The upper left part of a robot's thin plastic front shell needs a fixing to the steel bulkhead inside it.

Take the bulkhead's front face and the robot's centreline as datum. The bulkhead has an M4 thread 142 mm to the left, 700 mm above the floor, and its edge is at 152. The shell's inside is doubly curved: at this height it lies about 203 mm out at the bulkhead, and 191 mm out at 27 mm ahead of it. Its exact surface comes as data.

The shell may not be drilled here, as its outside shows. The screw is driven from the front. Expect 75 N fore or aft at the shell, half of a trolley knock. We build 300 robots a year; damp air, indoors.

With no screw through the shell, the lug has to be bonded, and a bond wants a face that follows the curve. Laser-sintered PA12 gives that face straight from the shell's data, with no tool for 300 pieces. The face is set 0.2 mm off the shell for the glue.

At the screw the lug is a 7 mm foot, 28 mm high, flat on the bulkhead. From 7 mm outside the screw it slopes forward to a depth of 27 mm. This gives a bonding face of about 28 × 29 mm and keeps the way open for the driver. The 5 mm hole lets the M4 screw shift a little to suit the formed shell.

The weakest section is at the hole: 75 N × 55 mm / (23 × 7² / 6) = 22 MPa. Sintered PA12 breaks at about 45 MPa.

The model, in build123d:

```python
"""Left shell lug, drawn as the right one and mirrored.

The bulkhead's front face is at x = -319 and the robot's centreline at y = 0; the front is -x, the left is -y, and z is the height above the floor.
"""

import functools
import math
from build123d import *

NOSE_WALL = 4.2
SIDE_DRAFT = 1.5
SEAM_X = -38
NOSE_ROWS = ((50, -492, 260, 1100, 80, 20000), (175, -495, 266, 1100, 82, 20000), (300, -493, 263, 900, 92, 16000),
             (425, -483, 257, 700, 106, 12000), (550, -463, 246, 540, 120, 8000), (675, -432, 231, 430, 132, 5000),
             (800, -390, 213, 350, 139, 3500), (925, -338, 192, 300, 142, 2600), (1050, -276, 168, 250, 138, 2100))
SIDES = (-1, 1)
FRAME_X = (-319, 110)


def sin(degrees):
    return math.sin(math.radians(degrees))


def cos(degrees):
    return math.cos(math.radians(degrees))


def tan(degrees):
    return math.tan(math.radians(degrees))


def outline(*corners):
    """A face through corners (u, v) or (u, v, radius)."""
    points, edges, ends = [Vector(*c[:2]) for c in corners], [], []
    for k, (corner, p) in enumerate(zip(corners, points)):
        if len(corner) > 2 and corner[2]:
            back, on = (points[k - 1] - p).normalized(), (points[(k + 1) % len(points)] - p).normalized()
            half, r = back.get_angle(on) / 2, corner[2]
            ends.append((p + back * (r / tan(half)), p + (back + on).normalized() * (r / sin(half) - r), p + on * (r / tan(half))))
        else:
            ends.append((p,))
    for here, there in zip(ends, ends[1:] + ends[:1]):
        if len(here) > 1:
            edges.append(Edge.make_three_point_arc(*here))
        if (there[0] - here[-1]).length > 1e-6:
            edges.append(Edge.make_line(here[-1], there[0]))
    face = Face(Wire(edges))
    return face if face.normal_at().Z > 0 else -face


def prism(face, plane, start, end):
    """A face laid on a plane and drawn along its normal from start to end."""
    return Solid.extrude(plane.offset(start) * face, plane.z_dir * (end - start))


def aim(point, way, x_dir=None):
    """A place at a point, its z along way."""
    return Plane(point, x_dir=x_dir, z_dir=way).location


def drill(places, diameter, depth, above=2):
    """Holes that go down from each place, in the part being built."""
    add([Solid.make_cylinder(diameter / 2, depth + above, Plane(p).offset(-depth)) for p in places], mode=Mode.SUBTRACT)


def pad(face, start, end, plane=Plane.XY, mode=Mode.ADD):
    add(prism(face, plane, start, end), mode=mode)


def on_bulkhead(y, z, off=0):
    """On the front of the bulkhead: z out of it, y up."""
    return aim((FRAME_X[0] - off, y, z), (-1, 0, 0), (0, -1, 0))


LUG_SCREWS = [on_bulkhead(s * 142, 700, 7) for s in SIDES]


def plan_section(row, inset, run_on=10):
    """One level of the nose or tail: five tangent arcs, run on past the seam."""
    z, tip, half, tip_r, corner_r, side_r = row
    way = math.copysign(1, tip - SEAM_X)
    tip_centre, side_centre = Vector(abs(tip - SEAM_X) - tip_r, 0), Vector(-side_r * sin(SIDE_DRAFT), half - side_r * cos(SIDE_DRAFT))
    span, a, b = side_centre - tip_centre, tip_r - corner_r, side_r - corner_r
    along = (a * a - b * b + span.length ** 2) / (2 * span.length)
    unit = span.normalized()
    centre = tip_centre + unit * along + Vector(-unit.Y, unit.X) * math.sqrt(a * a - along * along)
    first, second = (centre - tip_centre).normalized(), (centre - side_centre).normalized()
    past = sin(SIDE_DRAFT) - (run_on + inset) / side_r
    last = Vector(past, math.sqrt(1 - past * past))
    side = [centre + first * (corner_r - inset), centre + (first + second).normalized() * (corner_r - inset), centre + second * (corner_r - inset),
            side_centre + (second + last).normalized() * (side_r - inset), side_centre + last * (side_r - inset)]
    points = [*(Vector(p.X, -p.Y) for p in side[::-1]), tip_centre + Vector(tip_r - inset, 0), *side]
    points = [Vector(SEAM_X + way * p.X, p.Y, z) for p in points]
    return Wire([*(Edge.make_three_point_arc(*points[k:k + 3]) for k in range(0, 10, 2)), Edge.make_line(points[-1], points[0])])


@functools.cache
def skin(rows, inset=0, run_on=10):
    """The inset is taken square to the skin, so a leaning tip is set back further."""
    sections = []
    for below, (z, tip, *sizes), above in zip(rows[:1] + rows, rows, rows[1:] + rows[-1:]):
        lean = math.hypot(1, (above[1] - below[1]) / (above[0] - below[0])) - 1
        sections.append(plan_section((z, tip + inset * lean, *sizes), inset, run_on))
    return Solid.make_loft(sections)


GLUE_LINE = 0.2


@functools.cache
def make_right_shell_lug():
    (x, y, z), back = LUG_SCREWS[1].position, FRAME_X[0]
    with BuildPart() as lug:
        pad(outline((back, y - 8), (back, 240), (x - 20, 240), (x - 20, y + 24), (x, y + 7, 3), (x, y - 8)), z - 10, z + 18)
        add(skin(NOSE_ROWS, NOSE_WALL + GLUE_LINE), mode=Mode.INTERSECT)
        drill(LUG_SCREWS, 5, 8)
    return lug.part


part = make_right_shell_lug()

with BuildPart() as other:
    add(part.mirror(Plane.XZ))

result = other.part
```
